- Loose bolt ring that pulls a valve's collar against a pipe flange and can turn to match its holes.
- Pipe flange (ISO 1609, DN25): 70 mm outside, four M6 bolts on a 55 mm circle, flat over its whole face.
- The collar's sealing face is the datum and must meet the flange. The collar is 45 mm across and 9 mm long, on a 32 mm stub.
- A 2 mm wire hoop sits half sunk in the collar's rim, its centre 3 mm behind the datum. The ring comes on from the front, before the wire, and then pulls on the wire from behind.
- The wire must not spring out under load.
- Stud ends stand 18 mm behind the datum.
- Bolts: 4 kN each. Outside air, up to 150 °C.
- 4,000 a year.

The ring never touches process gas, so 304 is enough. It is turned from hollow bar and drilled with four 6.6 mm holes.

The bore is 45.2 mm, 0.2 mm over the collar. A 47.1 mm counterbore closes round the wire, 47 mm outside, and keeps it in its groove. The counterbore ends in a seat of the wire's own 1 mm radius, which carries 16,000 / 127 = 126 MPa. A short taper at the mouth leads the ring over the wire.

One point is weak: the bolt circle leaves 0.65 mm between each hole and the counterbore, and only 0.36 mm at the mouth of the taper.

The counterbore is 3.5 mm deep while the wire's back lies 4 mm behind the collar's face, so the ring's front stays 0.5 mm behind that face. The collar lands on a flat flange before the ring does, as required.

The part in CadQuery (millimetres):

```python
"""Flange ring. z = 0 is its back, and z points to the pipe flange.

When the ring pulls on the wire, the collar's sealing face lies at z = 8.5.
"""

from math import radians, tan
import cadquery as cq

EDGE = 0.5
LEAD_IN_ANGLE = 30
LEAD_IN_SLOPE = tan(radians(LEAD_IN_ANGLE))
PLAY = 0.1
COLLAR_D = 45
WIRE_D = 2
RING_D, RING_T, RING_RECESS_D = 70, 8, COLLAR_D + WIRE_D + PLAY
RING_BORE = 45.2
RING_RECESS = 3.5
RING_LEAD = 0.5
BOLT_CIRCLE, BOLT_HOLE, BOLTS = 55, 6.6, 4

recess = RING_RECESS_D / 2
# The recess ends in a seat of the wire's own radius
recess_cut = (
    cq.Workplane("XZ")
    .moveTo(0, RING_T - RING_RECESS)
    .lineTo(recess - WIRE_D / 2, RING_T - RING_RECESS)
    .tangentArcPoint((WIRE_D / 2, WIRE_D / 2))
    .lineTo(recess, RING_T - RING_LEAD)
    .lineTo(recess + RING_LEAD * LEAD_IN_SLOPE, RING_T)
    .lineTo(0, RING_T)
    .close()
    .revolve(360, (0, 0), (0, 1))
)

ring = (
    cq.Workplane("XY")
    .circle(RING_D / 2)
    .extrude(RING_T)
    .edges("%CIRCLE")
    .chamfer(EDGE)
    .cut(recess_cut)
)
ring = (
    ring.cut(cq.Workplane("XY").circle(RING_BORE / 2).extrude(RING_T))
    .faces("<Z")
    .edges(cq.selectors.RadiusNthSelector(0))
    .chamfer(EDGE)
)
bolt_holes = (
    cq.Workplane("XY")
    .polarArray(BOLT_CIRCLE / 2, 0, 360, BOLTS)
    .circle(BOLT_HOLE / 2)
    .extrude(RING_T)
)

result = ring.cut(bolt_holes)
```
